- Last rib of a drone's wing, 156 mm from the tip. It holds the outer end of the spar, and the wing's skins, bonded to its edges, run on over it to form the hollow tip.
- Datum: trailing edge at the rib, heights from the chord plane.
- Section: chord 164 mm, about 19 mm deep outside at the spar; skins 0.8 mm.
- Spar: its middle is 131 ahead. It ends in a tenon 8 mm thick and 7 mm high, centred 4.5 up, and meets the rib 7.5 degrees off square.
- A strip behind the wing's nose ends against the inboard face.
- The tip beyond carries about 14 N at 3 g.
- Two per aircraft, 400 a year.

The rib has to close the wing's structure and locate the spar while the glue sets. Laser-cut 3 mm plywood does both with one outline and one mortise.

Unlike a rib that stops at the spar, this one runs in one piece from the nose to 20 mm ahead of the trailing edge. It can, because the spar ends here and only its tenon has to pass. The mortise is 7.16 mm high for a 7 mm tenon. It is 8.75 mm long for an 8 mm one, because the laser cuts square to the sheet while the spar comes through at an angle. About 4 mm of wood stays above it and 5 mm below.

Behind the mortise a slot of 50 x 9 mm takes out weight, which counts most this far out when the aircraft rolls. Its edges keep about 3 mm to the skins, enough for 14 N.

CAD program (build123d, mm):

```python
"""Tip rib, lying flat: x runs aft from the aircraft's nose, with the trailing edge at 688.9, and y up from the chord plane.

In the functions, x is a place along the span, from the aircraft's middle, and y one aft of its nose.
"""

import math
from bisect import bisect
from build123d import *

GLUE = 0.08
PLY = 3
HALF_SPAN = 1250
ROOT_X = 92
WING_WALL = 0.8
TRAILING_ROOT, TRAILING_TIP = 650, 695
LEADING = [(0, 672), (7, 650), (20, 624), (42, 594), (75, 567), (125, 538), (195, 510), (300, 481), (500, 443), (730, 415), (950, 392), (1158, 372), (1250, 363)]
UPPER = [(0, 0), (1.25, 1.8), (5, 4.3), (10, 6.2), (20, 8.3), (30, 9.1), (40, 9.1), (55, 8.1), (70, 6)]
LOWER = [(0, 0), (1.25, 1.5), (5, 2.55), (12, 3), (22, 2.95)]
TRAILING_HALF = {1: 0.5, -1: 0.7}  # the edge's thickness above and below the chord plane
TIP_RIB = 1094
SPAR_FROM = (332.6, 458.4)
SPAR_TO = (1093.4, 558)
SPAR_THICK = 8
TIP_TENON = (4.5, 7)  # the spar's end in the tip rib: middle, height


def between(rows, at):
    """The row at any place, on curves that never overshoot the given rows and round off toward the first."""
    places = [math.sqrt(r[0] - rows[0][0]) for r in rows]
    q = math.sqrt(max(at - rows[0][0], 0))
    k = min(bisect(places, q), len(rows) - 1) - 1
    step = places[k + 1] - places[k]
    t, out = (q - places[k]) / step, []
    for column in list(zip(*rows))[1:]:
        rates = [(column[i + 1] - column[i]) / (places[i + 1] - places[i]) for i in (max(k - 1, 0), k, min(k + 1, len(rows) - 2))]
        m, n = [2 * a * b / (a + b) if a * b > 0 else 0 for a, b in zip(rates, rates[1:])]
        out.append((1 - t) ** 2 * ((1 + 2 * t) * column[k] + t * step * m) + t * t * ((3 - 2 * t) * column[k + 1] + (t - 1) * step * n))
    return out


def leading(x):
    return between(LEADING, HALF_SPAN - x)[0]


def trailing(x):
    return TRAILING_ROOT + (TRAILING_TIP - TRAILING_ROOT) * (x - ROOT_X) / (HALF_SPAN - ROOT_X)


FLAT_SLOPE = {side: rows[-1][1] / (100 - rows[-1][0]) for side, rows in ((1, UPPER), (-1, LOWER))}


def foil(x, side, inset=0.0, to=0.0, thick=0.0, dip=0.0):
    """The upper (1) or lower face of the wing at x, inset under the skin and ending `to` ahead of the trailing edge; it holds over `thick` of span."""
    nose, tail, rows = leading(x + thick), trailing(x), UPPER if side > 0 else LOWER
    chord, slope = tail - nose, FLAT_SLOPE[side]
    places = [math.sqrt(u / 100) for u, _ in rows]
    points = [Vector(x, nose + chord * u / 100, side * (chord * h / 100 + TRAILING_HALF[side] * u / rows[-1][0])) for u, h in rows]
    ways = [Vector(0, 0, side * chord * rows[1][1] / 100 / places[1] * 0.9), Vector(0, 1, -side * slope) * (2 * chord * places[-1])]
    curve = Edge.make_spline(points, ways, parameters=places, scale=False)
    if inset:
        back = inset * math.hypot(1, (leading(x + 0.1) - leading(x - 0.1)) / 0.2)
        tangents = [curve.tangent_at(p) for p in points]
        points = [Vector(x, p.Y + max(back * side * t.Z, back - (p.Y - nose) / 2 if back > 0 else back), side * max(side * p.Z - inset * t.Y, 0.3 * side * p.Z))
                  for p, t in zip(points, tangents)]
        points[0] -= Vector(0, 0, side * dip)
        ways[0] *= points[1].Z / (side * chord * rows[1][1] / 100)
        curve = Edge.make_spline(points, ways, parameters=places, scale=False)
    end = Vector(x, tail - to, side * (TRAILING_HALF[side] + slope * to - inset * math.hypot(1, slope)))
    return [curve, Edge.make_line(points[-1], end)]


def foil_outline(x, inset=0.0, to=0.0, thick=0.0):
    upper, lower = (foil(x, side, inset, to, thick) for side in (1, -1))
    return Wire([*upper, Edge.make_line(upper[-1] @ 1, lower[-1] @ 1), *lower[::-1]])


def rib_outline(x, inset, to, thick):
    """The wing's section at x, laid flat with y along x."""
    return Plane.YZ.offset(x).to_local_coords(Face(foil_outline(x, inset, to, thick)))


IN_WING = WING_WALL + GLUE
SPAR_WAY = (Vector(SPAR_TO) - Vector(SPAR_FROM)).normalized()


def spar_face(x, side):
    """y of the spar's rear (1) or front face at x."""
    return SPAR_FROM[1] + (x - SPAR_FROM[0]) * SPAR_WAY.Y / SPAR_WAY.X + side * (SPAR_THICK / 2 / SPAR_WAY.X + GLUE)


def rib_blank(x, thick, start=300, end=None):
    """In a sketch: the room in the wing from x outward, between two places of its chord."""
    add(rib_outline(x, IN_WING, 20, thick))
    with Locations((start, 0)):
        Rectangle((end or 800) - start, 80, align=(Align.MIN, Align.CENTER), mode=Mode.INTERSECT)


def rib_window(y, z, long, high):
    with Locations((y, z)):
        SlotOverall(long, high, mode=Mode.SUBTRACT)


def spar_mortise(x, thick, tenon):
    with Locations((spar_face(x, -1), tenon[0])):
        Rectangle(spar_face(x + thick, 1) - spar_face(x, -1), tenon[1] + 2 * GLUE, align=(Align.MIN, Align.CENTER), mode=Mode.SUBTRACT)


with BuildPart() as rib:
    with BuildSketch():
        rib_blank(TIP_RIB, PLY)
        rib_window(595, 5, 50, 9)
        spar_mortise(TIP_RIB - 1, PLY + 1, TIP_TENON)
    extrude(amount=PLY)

result = rib.part
```
